In the base of a robot arm, this gear passes the motor's drive to the hollow input of a reducer, round a fixed cable pipe. Heights are from the input's end face.

- Pinion: module 3, 20 teeth, axis 165 mm away, teeth from 6 to 32 mm up. The reduction is 4.5:1.
- Reducer input: end face 151.9 mm across with a 111.96 mm spigot 4 mm high, and eight M8 threads on a 134 mm circle.
- A 6822 ball bearing (110 x 140 x 16) sits from 37 mm up. Its inner ring is pressed onto this gear, to steady it in the housing above.
- The pipe through the middle is 100 mm across and stands still.
- Room: 340 mm across, up to the bearing.
- Peak torque 223 N m, at up to 890 rpm, in grease.
- 3,000 a year.

The 4.5:1 ratio and the 165 mm centre distance call for 90 teeth of module 3, 276 mm over the tips. At the 135 mm pitch radius, 223 N m is 1,650 N, which a 24 mm face carries easily.

At this volume a forged blank saves turning a large disc from bar. It is turned, drilled and hobbed in 16MnCr5, then case-hardened. The teeth are cut 0.15 mm thin, because they grow and run out a little in the quench and aren't ground afterwards. The pilot and the bearing seat are ground.

A 112 mm recess centres the gear on the input's spigot. The eight screw heads sink into 14 mm counterbores, so nothing stands above the face. Above the teeth, a 117 mm shoulder supports the bearing's inner ring, and the seat is 110.01 mm for a light press. The 102 mm bore leaves 1 mm all round the pipe.

CAD program (CadQuery, mm):

```python
"""J1 centre gear. Its underside, which lies on the reducer input's end face, is at z = 345."""

import math
import cadquery as cq

TIGHT = 0.01
JOURNAL = 110 + TIGHT  # bearing 6822
CHAMFER = 0.5
BACKLASH = 0.15
m, z = 3, 90
TIP = m * (z + 2)


def polar(r, angle):
    return r * math.cos(math.radians(angle)), r * math.sin(math.radians(angle))


def flank(m, z, backlash, tip=1.0):
    """One flank of a hobbed tooth gap as (radius, degrees from the gap's middle): root, top of the fillet, then the involute."""
    pitch_r, alpha = m * z / 2, math.radians(20)
    base, root = pitch_r * math.cos(alpha), pitch_r - 1.25 * m

    def gap(r):
        roll = math.acos(base / r)
        return math.degrees((math.pi * m / 2 + backlash) / (2 * pitch_r) + math.tan(roll) - roll - math.tan(alpha) + alpha)

    foot, top = root + 0.35 * m, pitch_r + tip * m
    involute = [(r, gap(r)) for r in (foot, (foot + top) / 2, top)]
    return [(root, gap(foot) - math.degrees(0.19 * m / root))] + involute


def hob(m, z, start, end, backlash):
    """The metal between the teeth, with a gap on +x."""
    side, pitch = flank(m, z, backlash, 1.1), 360 / z
    gaps = cq.Workplane("XY", origin=(0, 0, start)).circle(m * (z + 3) / 2).moveTo(*polar(*side[0]))
    for k in range(z):
        up = [polar(r, k * pitch + a) for r, a in side]
        down = [polar(r, (k + 1) * pitch - a) for r, a in side]
        if k:
            gaps = gaps.lineTo(*up[0])
        gaps = (
            gaps.lineTo(*up[1])
            .threePointArc(up[2], up[3])
            .lineTo(*down[3])
            .threePointArc(down[2], down[1])
            .lineTo(*down[0])
        )
    return gaps.close().extrude(end - start)


# The turned blank as (radius, z): up the outside, then down the bore
outside = [
    (149 / 2 - CHAMFER, 345),
    (149 / 2, 345 + CHAMFER),
    (149 / 2, 352),
    (TIP / 2 - CHAMFER, 352),
    (TIP / 2, 352 + CHAMFER),
    (TIP / 2, 376 - CHAMFER),
    (TIP / 2 - CHAMFER, 376),
    (117 / 2, 376),
    (117 / 2, 382 - CHAMFER),
    (117 / 2 - CHAMFER, 382),
    (JOURNAL / 2, 382),
    (JOURNAL / 2, 397 - CHAMFER),
    (JOURNAL / 2 - CHAMFER, 397),
]
inside = [
    (102 / 2 + CHAMFER, 397),
    (102 / 2, 397 - CHAMFER),
    (102 / 2, 350 + CHAMFER),
    (102 / 2 + CHAMFER, 350),
    (112 / 2, 350),
    (112 / 2, 345 + CHAMFER),
    (112 / 2 + CHAMFER, 345),
]
blank = cq.Workplane("XZ").polyline(outside + inside).close().revolve(360, (0, 0, 0), (0, 1, 0))

# bolts to the sun gear
part = (
    blank.copyWorkplane(cq.Workplane("XY", origin=(0, 0, 376)))
    .polarArray(134 / 2, 0, 360, 8)
    .cboreHole(9, 14, 376 - 367)
)

result = part.cut(hob(m, z, 352, 376, BACKLASH))
```
